Two equal contacts, 100,000 a year in all, connect an AAA cell in a plastic holder.

- Each stands upright in a groove 0.4 wide and 10.36 long. The cell's axis is 5.2 above the groove's floor.
- Over the cell lies a cover. Inside, its back is round, with a radius of 5.5 about the same axis; its front is square.
- The floor is 1.2 thick. A slot of 3.6 x 1.0 goes through it, its middle 2 to one side of the cell's axis. A 0.9 mm lead is soldered on underneath.
- At the positive end, ribs stop the cell's shoulder 1.05 in front of the plate, their draft included. The shortest pip is 0.8 high, and a reversed cell, flat end first, must not touch.
- At the negative end a coil spring, 4.5 across, is soldered on. The wall behind that plate has a notch 4.4 wide, open at the top, which reaches 2.2 below the cell's axis.
- The current is up to 0.44 A. The contact must stay in place when the cell is changed, and must not tarnish.

Brass strip 0.4 mm thick fits the groove, conducts well and solders easily. Stamping suits 100,000 flat pieces, and nickel plating keeps the surface clean.

The plate is 10.4 mm wide, a light press in its groove, and 9.4 high. A square top corner would foul the cover's round back, so both have a radius of 4.6 and stay within about 5.2 of the cell's axis.

A dimple 0.5 high and 3 across its top meets the pip: 0.8 + 0.5 is 0.25 more than the 1.05 gap. A reversed cell's flat end stops 0.55 short of it. The same pressing serves at the negative end, turned so that the dimple points away from the cell and the spring sits on the flat round it.

A tail 3.4 wide goes down through the slot and is bent over under the floor after fitting. This locks the plate in and offers a 1.2 mm hole for the lead.

CAD program (build123d, mm):

```python
"""Battery contact. Once the plate stands in its groove, the tail is bent over under the holder's floor."""

from math import pi, radians, tan
from build123d import *

DRAFT = 1.0
SHOULDER = (25, 71.4)
TROUGH_FLOOR = 1.2
CELL_AT = (8.8, 77.8)
CONTACT_T = 0.4
CONTACT_W = 10.4
CONTACT_H = 9.4
DIMPLE = (3, 0.5)  # meets the shortest pip of IEC 60086, 0.8, with 0.25 to spare; a reversed cell stops on the ribs
TAIL_W = 3.4
TAIL_L = 5
TAIL_OFFSET = 2
TAIL_HOLE = 1.2
TAIL_BEND = 0.3
CELL_FLOOR = SHOULDER[1] + TROUGH_FLOOR
DIMPLE_AT = (0, CELL_AT[1] - CELL_FLOOR)


def rounded(corners):
    """A polygon from (x, y, corner radius)."""
    with BuildSketch() as outline:
        with BuildLine():
            Polyline(*[corner[:2] for corner in corners], close=True)
        make_face()
        for x, y, radius in corners:
            if radius:
                fillet(outline.vertices().sort_by_distance((x, y, 0))[0], radius)
    return outline.sketch


def tapered(diameter, start, end, draft=DRAFT):
    """A round boss or cored hole from z = start to z = end, narrowing on the way."""
    way = 1 if end > start else -1
    return Solid.make_cone(diameter / 2, diameter / 2 - abs(end - start) * tan(radians(draft)), abs(end - start), Plane((0, 0, start), z_dir=(0, 0, way)))


def contact_corners():
    """The plate stands on y = 0, its solder tail hangs below: (x, y, corner radius)."""
    half, left, right = CONTACT_W / 2, -TAIL_OFFSET - TAIL_W / 2, -TAIL_OFFSET + TAIL_W / 2
    return [(half, 0, 0.3), (half, CONTACT_H, 4.6), (-half, CONTACT_H, 4.6), (-half, 0, 0.3), (left, 0, 0.2), (left, -TAIL_L, 1), (right, -TAIL_L, 1), (right, 0, 0.2)]


def contact_blank():
    with BuildPart() as contact:
        with BuildSketch():
            add(rounded(contact_corners()))
            with Locations((-TAIL_OFFSET, TAIL_W / 2 - TAIL_L)):
                Circle(TAIL_HOLE / 2, mode=Mode.SUBTRACT)
        extrude(amount=CONTACT_T, dir=(0, 0, 1))
        with Locations(DIMPLE_AT):
            add(tapered(DIMPLE[0] + 2 * DIMPLE[1], 0, -DIMPLE[1], 45))
            add(tapered(DIMPLE[0] + 2 * DIMPLE[1], CONTACT_T, CONTACT_T - DIMPLE[1], 45), mode=Mode.SUBTRACT)
    return contact.part


bend, taken = Axis((0, -TROUGH_FLOOR, -TAIL_BEND), (1, 0, 0)), pi / 2 * (TAIL_BEND + CONTACT_T / 2)
tail = contact_blank().split(Plane.XZ.offset(TROUGH_FLOOR + taken), Keep.TOP)
with BuildPart() as contact:
    add(contact_blank())
    split(bisect_by=Plane.XZ.offset(TROUGH_FLOOR), keep=Keep.BOTTOM)
    revolve(contact.faces().sort_by(Axis.Y)[0], bend, 90)
    add(tail.moved(Pos(0, taken, 0)).rotate(bend, 90))

result = contact.part
```
